Under each rotor pod of a small quadcopter, a cover keeps grass out of the gears, carries a rubber foot, lets cooling air out and passes the light of LEDs above it. Measured from the rotor axis at ground level, it meets the pod at z 20, where 1.7 mm screws enter at radius 12.2 and 0, 120 and 240° through recesses 3.6 mm wide and 0.6 deep; inside turn a wheel of 8.45 mm radius (z 14.8 to 17.3), the shaft's end down to z 13.2, and a pinion of 2.1 mm radius at x −9.9 (z 14.5 to 17.9) below an 8.5 mm motor whose lower face, at z 18.5, must not creep down. The foot's top is 8.6 mm across at z 6, with a neck 4 mm across and 1 mm long, and takes 0.46 N standing plus landing knocks; 240,000 covers a year.

The cover must be tough in landings and let light through, so it is translucent nylon, injection moulded with a 1 mm wall.

An egg-shaped bowl follows wheel and motor down to z 12.8. Its floor lies 1 mm under the wheel. On the rotor axis a conical sump runs on down to z 6, which makes room for the shaft's end and gives the foot a seat with a 4 mm hole.

Three scallops let the screw heads sit high, at z 18.8, so 7 mm screws do. Their inner walls still clear the wheel by about 0.9 mm. A small spigot round each screw hole fits into the pod's recess and centres the cover.

A 1.2 mm thick post stands 0.3 mm under the motor's edge, outside the pinion, and catches the can if it creeps. Four slots of 7 x 1.4 mm under the motor let the air out.

CAD program (FreeCAD, mm):

```python
"""Motor cover."""

import math
import FreeCAD as App
import Part
from FreeCAD import Vector

DRAFT = 0.6
SEAM_Z = 20
WALL = 1.2
CLEAR_D = 1.9
BOSS_D = 3.6
HEAD_ROOM_D = 3.7
POD_NOSE_X = -8.2
COVER_SCREW_R, COVER_SCREW_ANGLES = 12.2, (0, 120, 240)
SPIGOT_H = 0.6
COVER_R, COVER_NOSE_R, COVER_LOW_Z, COVER_TAPER, COVER_T = 15.9, 12.2, 12.8, 18, 1
FOOT_H = 6
FOOT_TOP_D = 8.6
FOOT_NECK_D = 4
MOTOR_Z = 18.5
MOTOR_STOP_X, MOTOR_STOP_GAP = (-15, -12.6), 0.3
COVER_VENTS, COVER_VENT = [(-12.4, 2.3), (-11.2, 4.7)], (7, 1.4)


def polar(r, angle):
    return (r * math.cos(math.radians(angle)), r * math.sin(math.radians(angle)))


def rectangle(x0, x1, y0, y1, z):
    return Part.makePolygon([Vector(x0, y0, z), Vector(x1, y0, z), Vector(x1, y1, z),
                             Vector(x0, y1, z), Vector(x0, y0, z)])


def oblong(at, length, width, z, angle=0):
    r = width / 2
    along = Vector(*polar(1, angle), 0)
    across = Vector(-along.y, along.x, 0) * r
    centre = Vector(at[0], at[1], z)
    a = centre - along * (length / 2 - r)
    b = centre + along * (length / 2 - r)
    return Part.Wire([
        Part.LineSegment(a - across, b - across).toShape(),
        Part.Arc(b - across, b + along * r, b + across).toShape(),
        Part.LineSegment(b + across, a + across).toShape(),
        Part.Arc(a + across, a - along * r, a - across).toShape(),
    ])


def egg(big, small, z):
    """The pod's plan: a circle round the rotor, and a smaller one toward the motor."""
    angle = math.degrees(math.acos((big - small) / POD_NOSE_X))
    (bx, by), (sx, sy) = polar(big, angle), polar(small, angle)
    b0, b1 = Vector(bx, -by, z), Vector(bx, by, z)
    s0, s1 = Vector(POD_NOSE_X + sx, sy, z), Vector(POD_NOSE_X + sx, -sy, z)
    return Part.Wire([
        Part.Arc(b0, Vector(big, 0, z), b1).toShape(),
        Part.LineSegment(b1, s0).toShape(),
        Part.Arc(s0, Vector(POD_NOSE_X - small, 0, z), s1).toShape(),
        Part.LineSegment(s1, b0).toShape(),
    ])


def posts(places, d, z0, z1, draft=DRAFT):
    """Round bosses or holes, d across at z0 and narrowing toward z1."""
    h = abs(z1 - z0)
    small = d - 2 * h * math.tan(math.radians(draft))
    axis = Vector(0, 0, 1 if z1 > z0 else -1)
    if draft:
        return [Part.makeCone(d / 2, small / 2, h, Vector(x, y, z0), axis) for x, y in places]
    return [Part.makeCylinder(d / 2, h, Vector(x, y, z0), axis) for x, y in places]


COVER_SCREWS = [polar(COVER_SCREW_R, a) for a in COVER_SCREW_ANGLES]


def cover_body(inset=0):
    """The cover's bowl, with the sump that carries the foot and three scallops for the screws."""
    side, top, low = inset * 1.06, SEAM_Z, COVER_LOW_Z + inset
    taper = (top - low) * math.tan(math.radians(COVER_TAPER))
    bowl = Part.makeLoft([egg(COVER_R - side - taper, COVER_NOSE_R - side - taper, low),
                          egg(COVER_R - side, COVER_NOSE_R - side, top)], True, True)
    bowl = bowl.makeFillet(1.8 - inset, [e for e in bowl.Edges if abs(e.CenterOfMass.z - low) < 1e-3])
    sump = posts([(0, 0)], FOOT_TOP_D + 2.6 - 2 * inset, low, FOOT_H + inset, 10.5)
    bowl = bowl.fuse(sump).removeSplitter()

    z0, z1 = COVER_LOW_Z - 0.5, top - WALL + 2 * inset
    width = HEAD_ROOM_D + 0.1 + 2 * inset
    narrow = width - 2 * (z1 - z0) * math.tan(math.radians(DRAFT))
    for angle in COVER_SCREW_ANGLES:
        at = polar(COVER_SCREW_R + 4, angle)
        bowl = bowl.cut(Part.makeLoft([oblong(at, 8 + width, width, z0, angle),
                                       oblong(at, 8 + narrow, narrow, z1, angle)], True, True))
    return bowl


cover = cover_body().cut(cover_body(COVER_T))
cover = cover.fuse(posts(COVER_SCREWS, BOSS_D - 0.15, SEAM_Z, SEAM_Z + SPIGOT_H, 10))
cover = cover.cut(posts(COVER_SCREWS, CLEAR_D, SEAM_Z - WALL, SEAM_Z + SPIGOT_H, 0))
cover = cover.cut(posts([(0, 0)], FOOT_NECK_D, FOOT_H, FOOT_H + COVER_T, 0))

# a post that keeps the motor in its seat, and the way out for its cooling air
stop_z0, stop_z1 = COVER_LOW_Z + COVER_T, MOTOR_Z - MOTOR_STOP_GAP
d = (stop_z1 - stop_z0) * math.tan(math.radians(DRAFT))
x0, x1 = MOTOR_STOP_X
cover = cover.fuse(Part.makeLoft([rectangle(x0, x1, -WALL / 2, WALL / 2, stop_z0),
                                  rectangle(x0 + d, x1 - d, -WALL / 2 + d, WALL / 2 - d, stop_z1)], True, True))
for x, y in COVER_VENTS:
    for s in (1, -1):
        vent = Part.Face(oblong((x, s * y), *COVER_VENT, COVER_LOW_Z))
        cover = cover.cut(vent.extrude(Vector(0, 0, COVER_T)))

result = cover.removeSplitter()
Part.show(result)
```
